- Closes the back of a drone's camera pod, keeps two cameras pressed forward in it, and is the part by which the pod is mounted.
- Datum: centre of the pod's back, x across, y up, z toward the lenses.
- Pod: 49.6 high, with a notch in its top and its bottom, 9.4 wide and 0.8 deep, whose catching face is at z = 11.
- The cameras' backs lie at z = 0, centred at y = 12 and y = -11.5. Foam pads, 8 x 8 x 2, press on them.
- The upper camera has a socket at y = 5, 17 wide and 4 high. Its plug and the bend of its wires need 10 mm behind the pod. The lower camera's socket stands out 2 behind the pod, from x = -9 to -5 and from y = -8.5 to -2.5, and takes its plug from behind.
- Mounting: two round standoffs along x, 3.5 across and 30 long, at (y, z) = (-8.2, -3.8) and (-17.7, -11.4).
- Cameras weigh 30 g together; hard landings reach 15 g.
- Opened only for repairs. 150 a year.

One side profile, 9 mm wide, does all three jobs. Printed on its side in solid carbon-filled PLA, its hooks bend along the layers and not across them.

The hooks reach 11 mm forward over the pod's top and bottom and catch by 0.7. At 1.2 mm thick they strain by about 1% as they snap on. That is near what this plastic takes, and is acceptable for a joint that is opened only for repairs. A sharp inner corner at each hook's root would raise the strain there past 1.5%. So the back's front face has a groove beside each hook, 1 wide and 1 deep with a round bottom, flush with the hook's inner face, which keeps the strain at the root at about 1%.

The back is 4.8 thick at its ends, and stands 0.2 clear of the pod. Between them it grows to about 15, which leaves the 10 mm for the upper camera's plug and wires under an arch, and gives both standoffs a block to sit in. Both standoff holes are reamed to 3.47 for a press fit, so the standoffs stay put while the side screws are turned. At the brief's (y, z) = (-8.2, -3.8) the upper standoff would pass only 0.05 behind the lower camera's socket, which is less than prints keep to, and would cover the lowest 2 mm of its mouth, where the plug goes in. Its hole therefore lies further down and back, at (y, z) = (-11, -5). The standoff lies 0.75 below the socket, and 1.9 of plastic is left between its hole and the foam pocket. The designer of the drone's nose frame, whose cheeks take the side screws, is asked to move the holes of the upper two as far: 2.8 down and 1.2 back, along the pod's axes. The spine must not be made before that is agreed: with the cheeks drilled to the brief, the upper two screws would miss their standoff by 3 mm.

The foam pockets are 1.2 deep, which puts their floors 1.4 behind the cameras. The 2 mm pads are squeezed by 30% and keep the cameras against the pod's front without rattling.

The model, in FreeCAD:

```python
"""Pod spine. Clips over the back of the pod, holds the cameras in, and takes the two standoffs of the side screws."""

import math
import FreeCAD as App
import Part
from FreeCAD import Vector

FIT = 0.2  # play a side between printed pieces
POD_BARB = 0.8
POD_H = 49.6
THERMAL_V = 12
DAY_V = -11.5
SPINE_W, SPINE_T, SPINE_REACH, SPINE_ARM = 9, 5, 11, 1.2
SPINE_GROOVE = 1  # width and depth of the groove beside each hook
FOAM_W = 8
FOAM_ROOM = 1.4
FOAM_VS = (THERMAL_V + 2, DAY_V - 3)
POD_SCREWS = ((-11, -5), (-17.7, -11.4))  # the upper standoff passes below the day camera's socket
POD_STANDOFF_PRESS = 3.47
THERMAL_SOCKET = (17, 4, 2)
THERMAL_SOCKET_V = -7
SPINE_ARCH = 10  # room behind the pod for the socket, its plug and the turn of its wires


def point(y, z):
    return Vector(-SPINE_W / 2, y, z)


def prism(edges):
    return Part.Face(Part.Wire(edges)).extrude(Vector(SPINE_W, 0, 0))


def outline(*corners):
    """A polygon, extruded over the spine's width; a third number rounds that corner."""
    points = [point(*c[:2]) for c in corners]
    ends, arcs = [], []
    for i, (y, z, *radius) in enumerate(corners):
        p = points[i]
        if not radius:
            ends.append((p, p))
            arcs.append(None)
            continue
        r = radius[0]
        a = (points[i - 1] - p).normalize()
        b = (points[(i + 1) % len(points)] - p).normalize()
        half = a.getAngle(b) / 2
        start, end = p + a * (r / math.tan(half)), p + b * (r / math.tan(half))
        middle = p + (a + b).normalize() * (r / math.sin(half) - r)
        ends.append((start, end))
        arcs.append(Part.Arc(start, middle, end).toShape())
    edges = []
    for i, arc in enumerate(arcs):
        edges.append(Part.LineSegment(ends[i - 1][1], ends[i][0]).toShape())
        if arc:
            edges.append(arc)
    return prism(edges)


edge, tip = POD_H / 2, SPINE_REACH + 3.5
hook = [(edge + SPINE_ARM, -SPINE_T, 2), (edge + SPINE_ARM, tip - 1.5), (edge + 0.4, tip), (edge - POD_BARB + 0.1, SPINE_REACH + 1),
        (edge - POD_BARB + 0.1, SPINE_REACH), (edge, SPINE_REACH), (edge, -FIT)]
spine = outline(*hook, *[(-v, *rest) for v, *rest in hook[::-1]])
v1, socket, back = POD_SCREWS[1][0], THERMAL_V + THERMAL_SOCKET_V, -SPINE_ARCH - SPINE_T
spine = spine.fuse(outline((socket + 14, -2), (socket + 6, back, 4), (v1 - 4.5, back - 1, 3), (v1 - 4.5, -2))).removeSplitter()

for v, w in POD_SCREWS:
    spine = spine.cut(Part.makeCylinder(POD_STANDOFF_PRESS / 2, SPINE_W, point(v, w), Vector(1, 0, 0)))

# it arches over the thermal camera's plug
half_w = (THERMAL_SOCKET[1] + 1) / 2
spine = spine.cut(outline((socket - half_w, -SPINE_ARCH, 2), (socket + half_w, -SPINE_ARCH, 2),
                          (socket + half_w, SPINE_ARCH, 2), (socket - half_w, SPINE_ARCH, 2)))

for v in FOAM_VS:
    width = FOAM_W + 2 * FIT
    spine = spine.cut(Part.makeBox(SPINE_W, width, 2 * FOAM_ROOM, point(v - width / 2, -FOAM_ROOM)))

for sy in (1, -1):  # a round bottom spares the hook's root
    r = SPINE_GROOVE / 2
    v, w = sy * (edge - r), -FIT - r
    left, right = point(v - r, w), point(v + r, w)
    up = Vector(0, 0, 2 * SPINE_GROOVE - r)
    groove = [Part.Arc(left, point(v, w - r), right).toShape()]
    groove += Part.makePolygon([right, right + up, left + up, left]).Edges
    spine = spine.cut(prism(groove))

result = spine.removeSplitter()
Part.show(result)
```
